Between each gripper jaw and its finger socket goes a base along which the socket can be set. Datum: the top outer edge of the jaw's lug.

- Lug: 13.5 mm long, 24 mm wide, outer edge chamfered 1.5 mm. Two M4 threads in its outer face, 15 mm apart and 5 mm down; a third in its top, 9 mm in. All have 6 mm sleeve seats.
- Socket: 38 mm wide, its foot 3.5 mm up. Its dovetail channel is 16.4 mm wide 5 mm above the foot, widens upward at 14° a side and is 9.9 mm high. It is held by a 3 mm cross bolt at that height, in steps of 7.5 mm.
- Room: a cover screw passes 9 mm down; with the jaws shut, the line midway between the two bases lies 63 mm inward.

A stalled finger pushes outward with 60 N, 110 mm up. M4 torque is 2 N m. Make 400 a year, for indoor use.

Sixty newtons at 110 mm tips the base outward with 6.6 N m. An ear over the lug's outer face, held by two screws, would take all of that in bending. The third screw, in the lug's top, relieves it: 6.6 N m over the 7.5 mm to the seat's edge is 880 N, well under a preload of about 2,500 N.

I print it solid in PETG, on its side, so that the layers run round the ear's corner rather than across it. Notch, sleeve seats and rail are then milled.

The base is 60 mm long plus a 9 mm ear. Inward of the lug it reaches 7.5 mm down, clear of the cover screw. The rail is 16 mm wide at the bolt and 9.5 mm high. Its five 3.1 mm holes begin 19.5 mm inward, clear of the top screw, whose head sinks below the rail's top. Each M4 screw clamps through a sleeve in a 4 mm floor, because PETG creeps.

The model, in CadQuery:

```python
"""Holder base."""

import math
import cadquery as cq

COUNTERBORE = {2.5: 4.8, 3: 6.2, 4: 9.5, 5: 12.5}  # M4 and M5 for a sleeve's collar
SLEEVE_HOLE, SLEEVE_GRIP = 5.97, 4  # hole and floor of a printed piece
LUG_L = 13.5
LUG_TOP = 35.5
LUG_PITCH, LUG_SCREW_Z = 15, 30.5
LUG_TOP_SCREW = 9  # from the outer face: a third M4, in the lug's top, ties the holder down against the grip's moment
HOLDER_W, BASE_L, BASE_UNDER, BASE_TOP = 38, 60, 7.5, 3.5
EAR_T, EAR_UNDER = 9, 11.5
LUG_PLAY, NOTCH_FILLET = 0.3, 1.5  # the notch seats on the lug's top and outer face
TOP_SLEEVE_HOLE = 6.2  # the top sleeve only clamps, the ear's two locate
RAIL_W, RAIL_H, RAIL_INSET = 16, 9.5, 4  # the width at the holes
DOVETAIL, RAIL_LEAD = 14, 1
RAIL_HOLE_X, RAIL_HOLE_PITCH, RAIL_HOLES, RAIL_HOLE_Z = -49.5, 7.5, 5, 5
PRINT_EDGE = 0.5
CLAMP_HOLE = 3.1
LUG_SCREWS = [y * LUG_PITCH / 2 for y in (-1, 1)]
RAIL_XS = [RAIL_HOLE_X + k * RAIL_HOLE_PITCH for k in range(RAIL_HOLES)]


def rail_half(height):
    """Half the dovetail's width, so high over the holder base."""
    return RAIL_W / 2 + (height - RAIL_HOLE_Z) * math.tan(math.radians(DOVETAIL))


def rail_section(inset=0):
    """Corners of the dovetail, across and up from the holder base."""
    top = RAIL_H - inset
    half = [(rail_half(0) - inset, 0), (rail_half(top - PRINT_EDGE) - inset, top - PRINT_EDGE), (rail_half(top) - inset - PRINT_EDGE, top)]
    return [(y, BASE_TOP + z) for y, z in half] + [(-y, BASE_TOP + z) for y, z in reversed(half)]


notch = -LUG_L - LUG_PLAY
base = (
    cq.Workplane("XZ")
    .polyline([(-BASE_L, -BASE_UNDER), (notch, -BASE_UNDER), (notch, 0), (0, 0), (0, -EAR_UNDER),
               (EAR_T, -EAR_UNDER), (EAR_T, BASE_TOP), (-BASE_L, BASE_TOP)])
    .close()
    .extrude(HOLDER_W / 2, both=True)
)
base = base.edges("|Y").filter(lambda e: e.Center().z < -BASE_UNDER / 2).chamfer(PRINT_EDGE)
base = base.edges("|Y").edges(cq.selectors.NearestToPointSelector((0, 0, 0))).fillet(NOTCH_FILLET)

# The rail, with a lead-in at its outer end
sections = [
    cq.Wire.makePolygon([cq.Vector(x, y, z) for y, z in rail_section(inset)], close=True)
    for x, inset in ((RAIL_INSET - BASE_L, 0), (EAR_T - RAIL_LEAD, 0), (EAR_T, RAIL_LEAD))
]
base = base.union(cq.Workplane(obj=cq.Solid.makeLoft(sections, True)))

clamp_holes = (
    cq.Workplane("XZ", origin=(0, 0, BASE_TOP + RAIL_HOLE_Z))
    .pushPoints([(x, 0) for x in RAIL_XS])
    .circle(CLAMP_HOLE / 2)
    .extrude(HOLDER_W / 2, both=True)
)
base = base.cut(clamp_holes)

base = (
    base.copyWorkplane(cq.Workplane("YZ", origin=(EAR_T, 0, LUG_SCREW_Z - LUG_TOP)))
    .pushPoints([(y, 0) for y in LUG_SCREWS])
    .cboreHole(SLEEVE_HOLE, COUNTERBORE[4], EAR_T - SLEEVE_GRIP, EAR_T)
)
base = (
    base.copyWorkplane(cq.Workplane("XY", origin=(0, 0, BASE_TOP + RAIL_H)))
    .pushPoints([(-LUG_TOP_SCREW, 0)])
    .cboreHole(TOP_SLEEVE_HOLE, COUNTERBORE[4], BASE_TOP + RAIL_H - SLEEVE_GRIP, BASE_TOP + RAIL_H)
)

result = base
```
